- Inside an ABS cover, near its joint with the next cover, this fitting keeps the top of the joint from opening.
- Datum: the cover's inner wall, and the underside of the metal deck beside it.
- Wall: flat from 19 below the deck downward. Above that it curves in, by 1 at 7 below.
- Deck: an M5 stud hangs 7 down from it, its axis 12.5 in from the wall.
- Motion: the cover slides on level, along the wall, and the fitting must find the stud by itself, without a tool or a view of it.
- Load: 50 N that pulls the cover away from the deck.
- One shape for left and right, and for covers that arrive from either end: 1,200 a year.

With no tool and no view, the joint has to be a hook that slides behind the stud. I mould it in ABS, which bonds to the cover as like to like, and 1,200 a year carry a small two-part mould.

The bonding face is 28 wide and runs from 20 to 44 below the deck, where the wall is still flat. Above it the back slopes away from the curve. A shelf 8 below the deck passes 1 under the stud's end.

On the shelf stands a blade 26 long and 7.5 high. Its face is 15.3 from the wall and the stud's side is at 15.0, so there is 0.3 of play. The blade is 3.7 thick in the middle and thins towards both ends, which leads it in from either direction.

If 50 N acts at its tip and the middle 10 mm of length carry it, at least 3 thick, 50 × 7.5 / (10 × 3² / 6) = 25 MPa, which ABS stands. The block is cored from both sides to 2 mm walls.

The part in CadQuery (millimetres):

```python
"""Skirt lug. Its hook slides behind a stud in the deck, and keeps the top of the seam shut."""

import cadquery as cq

DRAFT, RIB = 1.2, 2  # mouldings
LUG_W = 28
SKIRT_LUG = ((0, -44), (0, -20), (-4, -8), (-19, -8), (-19, -18), (-6, -44))
SKIRT_HOOK = (3.7, 7.5, 1.5)


def fitting(corners, width, web):
    """A moulded block, drafted and cored from both sides down to a web."""
    block = (
        cq.Workplane("XZ")
        .polyline(corners)
        .close()
        .extrude(width / 2, taper=DRAFT / 2)
        .mirror("XZ", union=True)
    )
    core = (
        cq.Workplane("XZ")
        .workplane(offset=-width / 2)
        .polyline(corners)
        .close()
        .offset2D(-RIB, "intersection")
        .extrude((width - web) / 2, taper=DRAFT)
    )
    return block.cut(core).cut(core.mirror("XZ"))


thick, high, lead = SKIRT_HOOK
back, ledge = SKIRT_LUG[3]
half = LUG_W / 2 - 1
hook = (
    cq.Workplane("XY")
    .workplane(offset=ledge - 1)
    .polyline(
        [
            (back, 0),
            (back + 0.3, -half),
            (back + thick - lead, -half),
            (back + thick, 0),
            (back + thick - lead, half),
            (back + 0.3, half),
        ]
    )
    .close()
    .extrude(high + 1)
)

result = fitting(SKIRT_LUG, LUG_W, RIB).union(hook)
```
